Upper body of a pool robot, which also passes the pull of the carrying handle to the chassis. Sizes run from the middle plane x = 0, y rearward, z up; the front wheels' axle is at y = −165, z = 82.

- Chassis flange: top at z = 180, holes for 4.2 mm screws at x ±146, y −106.
- Rear housing: bosses at z = 248, x ±80, y 177; its top lies at z = 237.5 under the stern.
- Handle: lies on z = 285, with screws from below at (±141, −128) and (±143, −75). A tray hangs on screws at (±113, −75).
- Front panel: fills the nose, half-width 105 mm at z = 122 and 134 mm at z = 290.
- Basket: 278 mm wide in front, 222 mm behind, y −28 to 156; lifts out upward.
- Tracks: 75 mm radius round the front axle, inner edges at x ±170.
- Lid: lies over the top behind y = −55. Its water channel ends at y = 197, and its outlet crosses the stern, 109 mm wide at its underside, at z = 274. Its hinge bracket is screwed to the rear housing at y = 179; the bracket's tail, which stops the open lid, bears on the shell at z = 248, from x = 16 to 40 on each side, and reaches back to y = 207.
- Side grilles: fill the flanks from y = −141 back, under a line from z = 245 at y = −124 to z = 260 at y = 230, and end at x ±70 in the stern.
- Loads: 250 N upward at (0, −176, 285); 30 N rearward on the open lid, at z = 490.
- Sun, chlorinated water. 20,000 a year.

A large, curved, visible cover in the sun suits ASA, injection moulded with 3 mm walls. Its flanks lean inward toward the top, so it draws off its core without slides.

The handle's pull acts ahead of its screws. With 48 mm of overhang and 53 mm between the screw pairs, each front screw sees 250 × 101 / 53 / 2 = 238 N. Two ribs beside each front hole stiffen the top there.

Hollow posts, 104 mm long, run from the top down to the flange only 23 mm from those holes. Held level, each post carries about 156 N on some 60 mm², or 2.6 MPa. The top round the front screws is therefore the place to test, not the posts.

At the stern two cups reach down to the housing's bosses. A push on the open lid levers its bracket's tail onto the stern, 24 mm behind the bracket's screws, with 30 × 242 / 24 = 303 N, or about 150 N a side. Under each hinge slot the wall is only 10 mm high, so it must be tested there too. Openings are cut for the nose panel, the basket, the wheels, the grilles and the lid's hinge and outlet; the arch clears the track by more than 10 mm.

CAD program (CadQuery, mm):

```python
"""Shell."""

import math
import cadquery as cq

LEAST_DRAFT = 0.52
WALL = 3  # chassis, shell and rear housing
CORNER_R = 1.5
SHUT_LEAN = 3.5  # of an edge along which the halves of a mould shut on each other
SEAM = 0.4  # gap between two covers
SCREWS = {2.9: (6.4, 2.3, 3.2), 3.5: (7.6, 2.8, 3.9), 4.2: (9, 3.4, 4.6)}  # tapping screw: boss, pilot hole, clearance hole
SKIN = {
    70: [(0, -238), (60, -235), (108, -227), (145, -209), (169, -173), (175, -120), (168, -30), (161, 38), (153, 105), (143, 158), (121, 188), (74, 204), (0, 209)],
    165: [(0, -228), (60, -225), (108, -218), (146, -200), (169, -164), (173, -114), (165, -27), (158, 39), (150, 106), (140, 157), (118, 187), (72, 202), (0, 207)],
    235: [(0, -212), (60, -209), (108, -201), (142, -185), (162, -152), (166, -104), (161, -25), (155, 41), (147, 107), (137, 156), (116, 185), (71, 200), (0, 205)],
    300: [(0, -193), (60, -190), (107, -182), (134, -167), (149, -138), (155, -92), (156, -23), (151, 42), (144, 107), (134, 154), (114, 183), (70, 198), (0, 203)],
}
TRIM_Z, TRIM_H = 291, 6  # top and height of the handle's trim, which lies on the shell
RIM_Z = TRIM_Z - TRIM_H  # top of the shell
LID_Y = -55  # seam between handle and lid
SKIRT = [(-260, 85), (-212, 85, 14), (-207, 135, 60), (-198, 179, 22), (-144, 172)]
GRILLE_TIP = (-141, 183)
GRILLE_TOP = [(-124, 245, 22), (230, 260)]
GRILLE_END_X = 70
PANEL = [(105, 122, 12), (134, 290)]  # front panel, x and z
SHELF_Z, SHELF_SLOPE = 216, 0.105
FLANGE_Z = 180
SHELL_POST, SHELL_CUP = (146, -106), (80, 177)  # screwed from below to the flange, and from above to the rear housing
BAND_SCREWS = [(141, -128), (143, -75)]
LINER_SCREW = (113, -75)
HINGE = (199, 262)
HINGE_X = 28
PIN_L = 24
BRACKET_Z = 248
SIDE, FRONT = "YZ", "XZ"  # outlines in y and z drawn toward +x; in x and z drawn toward -y
SIDES = (1, -1)


def tan(angle):
    return math.tan(math.radians(angle))


def both(half):
    """The whole of an outline that is symmetric about x = 0."""
    return [*half, *[(-p[0], *p[1:]) for p in reversed(half) if p[0]]]


def pairs(*places):
    return [(s * x, y) for x, y in places for s in SIDES]


def outline(workplane, corners, inset=0):
    """A closed wire through corners (x, y) or (x, y, radius), drawn in by inset."""
    points = [cq.Vector(c[0], c[1], 0) for c in corners]
    hand = math.copysign(1, sum(a.cross(b).z for a, b in zip(points, points[1:] + points[:1])))
    for k, corner in enumerate(corners):
        come = (points[k] - points[k - 1]).normalized()
        go = (points[(k + 1) % len(points)] - points[k]).normalized()
        bend = math.atan2(come.cross(go).z, come.dot(go))
        left = cq.Vector(0, 0, 1).cross(come + go).normalized()
        tip = points[k] + left * (hand * inset / math.cos(bend / 2))
        way = math.copysign(1, bend)
        r = max(corner[2] - way * hand * inset, 0.3) if len(corner) > 2 and corner[2] else 0
        reach = r * abs(math.tan(bend / 2))
        start, end = tip - come * reach, tip + go * reach
        workplane = workplane.lineTo(start.x, start.y) if k else workplane.moveTo(start.x, start.y)
        if r:
            middle = tip + left * (way * r * (1 / math.cos(bend / 2) - 1))
            workplane = workplane.threePointArc((middle.x, middle.y), (end.x, end.y))
    return workplane.close()


def prism(corners, z0, z1, plane="XY", draft=0, inset=0):
    """The outline at z0, drawn to z1 with draft."""
    return outline(cq.Workplane(plane).workplane(offset=z0), corners, inset).extrude(z1 - z0, taper=draft)


def slab(z0, z1, y0=-300, y1=300):
    return cq.Workplane("XY", origin=(0, (y0 + y1) / 2, z0)).box(600, y1 - y0, z1 - z0, centered=(True, True, False))


def placed(solid, places, z):
    """Copies of a solid, with its origin at each of the places at height z."""
    return cq.Workplane("XY", origin=(0, 0, z)).pushPoints(places).eachpoint(lambda at: solid.moved(at), True)


def block(places, width, length, z0, z1, draft):
    """Rectangular blocks, width by length at z0 and widening toward z1."""
    height = z1 - z0
    grow = 2 * height * tan(draft)
    solid = (
        cq.Workplane("XY", origin=(0, 0, height))
        .rect(width + grow, length + grow)
        .extrude(-height, taper=draft)
        .val()
    )
    return placed(solid, places, z0)


def post(places, d, z0, z1, draft):
    """Round bosses or holes, d across at z0 and narrowing toward z1."""
    height = abs(z1 - z0)
    cone = cq.Solid.makeCone(d / 2, d / 2 - height * tan(draft), height, cq.Vector(0, 0, 0), cq.Vector(0, 0, math.copysign(1, z1 - z0)))
    return placed(cone, places, z0)


def pilots(places, screw, mouth, floor):
    """Pilot holes for a tapping screw, each with a lead-in."""
    d, deep = SCREWS[screw][1], floor - mouth
    r = d / 2 + 0.05
    hole = (
        cq.Workplane("XZ")
        .polyline([(0, 0), (r + 0.45, 0), (r, 0.5), (r - deep * tan(LEAST_DRAFT), deep), (0, deep)])
        .close()
        .revolve(360, (0, 0, 0), (0, 1, 0))
        .val()
    )
    return placed(hole, places, mouth)


def holes(places, screw, z0, z1):
    return placed(cq.Solid.makeCylinder(SCREWS[screw][2] / 2, z1 - z0), places, z0)


def drawn_in(half, inset):
    ring = [cq.Vector(-half[1].x, half[1].y, 0), *half, cq.Vector(-half[-2].x, half[-2].y, 0)]
    inward = [
        cq.Vector(0, 0, 1).cross((p - a) * (1 / (p - a).Length ** 2) + (b - p) * (1 / (b - p).Length ** 2)).normalized()
        for a, p, b in zip(ring, half, ring[2:])
    ]
    return [p + way * inset for p, way in zip(half, inward)]


def plan(z, inset=0):
    """The stations of the skin at height z, drawn in by inset."""
    shares = [math.prod((z - other) / (level - other) for other in SKIN if other != level) for level in SKIN]
    stations = [
        cq.Vector(sum(p[0] * share for p, share in zip(station, shares)), sum(p[1] * share for p, share in zip(station, shares)), 0)
        for station in zip(*SKIN.values())
    ]
    return drawn_in(stations, inset)


def loop(half, height):
    """A smooth closed section through the stations."""
    def whole(points):
        return [cq.Vector(-p.x, p.y, 0) for p in points[:0:-1]] + points[:-1]
    marks = whole(plan(TRIM_Z))
    steps = [(b - a).Length for a, b in zip(marks, marks[1:] + marks[:1])]
    points = [cq.Vector(p.x, p.y, height) for p in whole(half)]
    parameters = [sum(steps[:k]) for k in range(len(steps) + 1)]
    return cq.Wire.assembleEdges([cq.Edge.makeSpline(points, periodic=True, parameters=parameters)])


def skin(inset=0):
    """The body's outer form, or what lies inset inside it."""
    return cq.Workplane(obj=cq.Solid.makeLoft([loop(plan(z, inset), z) for z in (70, 147, 223, 300)]))


def shelf(y):
    return SHELF_Z + SHELF_SLOPE * y


def skirt_cut():
    """What the shell leaves free: the wheel arches, the grilles and the rear housing."""
    tail, nose = GRILLE_TOP[-1][0], SKIRT[0][0]
    arch = prism([*SKIRT, GRILLE_TIP, *GRILLE_TOP, (tail, 0), (nose, 0)], -300, 300, SIDE)
    foot, top = shelf(205) + SEAM, GRILLE_TOP[-1][1]
    stern = prism(both([(GRILLE_END_X - 0.4 - (top - foot) * tan(SHUT_LEAN), foot), (GRILLE_END_X - 0.4, top), (GRILLE_END_X - 0.4, 280)]), -tail - 10, -150, FRONT)
    return arch.cut(stern)


def panel_field():
    return prism(both(PANEL), 152, 260, FRONT, LEAST_DRAFT, -0.4)


def bay_opening():
    """The opening in the shell's top: under the tray, then round the basket, then behind the lid's channel."""
    x, y = LINER_SCREW
    return both([(128, -200), (128, y - 14, 4), (x - 7, y - 8, 6), (x - 7, y + 8, 6), (147, -50, 12), (147, -15, 100), (140, 70, 200), (126, 160, 18), (66, 168, 4), (66, 198)])


def hinge_slots():
    """The tail of the hinge bracket bears on their floor."""
    reach = PIN_L / 2 + 0.6
    return block(pairs((HINGE_X, HINGE[0])), 2 * reach, 24, BRACKET_Z, RIM_Z + 1, SHUT_LEAN)


def outlet_notch():
    return prism(both([(56, 267, 4), (77, 292)]), -220, -185, FRONT)


top = RIM_Z
shell = skin().intersect(slab(0, top))
shell = shell.cut(skin(WALL).intersect(slab(0, top - WALL)))
shell = shell.cut(skirt_cut())
shoulder = cq.Workplane(obj=cq.Solid.makeLoft([loop(plan(top - 12, -1), top - 12), loop(plan(top + 1, 2.4), top + 1)], True))
shell = shell.cut(slab(top - 11, top + 0.5, y1=LID_Y).cut(shoulder))  # bevel under the handle's trim
shell = shell.cut(prism(bay_opening(), top - WALL - 0.5, top + 1))
shell = shell.cut(panel_field())
shell = shell.cut(outlet_notch())
ceiling = cq.selectors.BoxSelector((-300, -300, top - WALL - 0.1), (300, 300, top - WALL + 0.1), boundingbox=True)
walls = shell.edges(ceiling).edges("%BSPLINE").filter(lambda edge: edge.Length() > 100)
shell = walls.fillet(CORNER_R)  # where the side walls meet the top
shell = shell.cut(hinge_slots())

# posts down to the chassis, and cups down to the rear housing
posts, cups = pairs(SHELL_POST), pairs(SHELL_CUP)
shell = shell.union(post(cups, 14, BRACKET_Z, top - 1, -1))
shell = shell.cut(post(cups, 9, BRACKET_Z + WALL, top, -1)).cut(holes(cups, 4.2, BRACKET_Z, BRACKET_Z + WALL))
shell = shell.union(post(posts, 9.6, FLANGE_Z, top - 1, -0.9))
shell = shell.cut(post(posts, 7.8, top, FLANGE_Z + 16, 0.9))
shell = shell.cut(pilots(posts, 4.2, FLANGE_Z, FLANGE_Z + 17))

x, y = BAND_SCREWS[0]  # ribs beside the screws that the handle pulls on
ribs = block(pairs((x + 7.5, y + 6), (x + 7.5, y - 6)), 35, 2.2, top - WALL - 5, top - 1, 1)
shell = shell.union(skin(WALL - 0.4).intersect(ribs))
shell = shell.cut(holes(pairs(*BAND_SCREWS, LINER_SCREW), 3.5, top - WALL, top))

result = shell
```
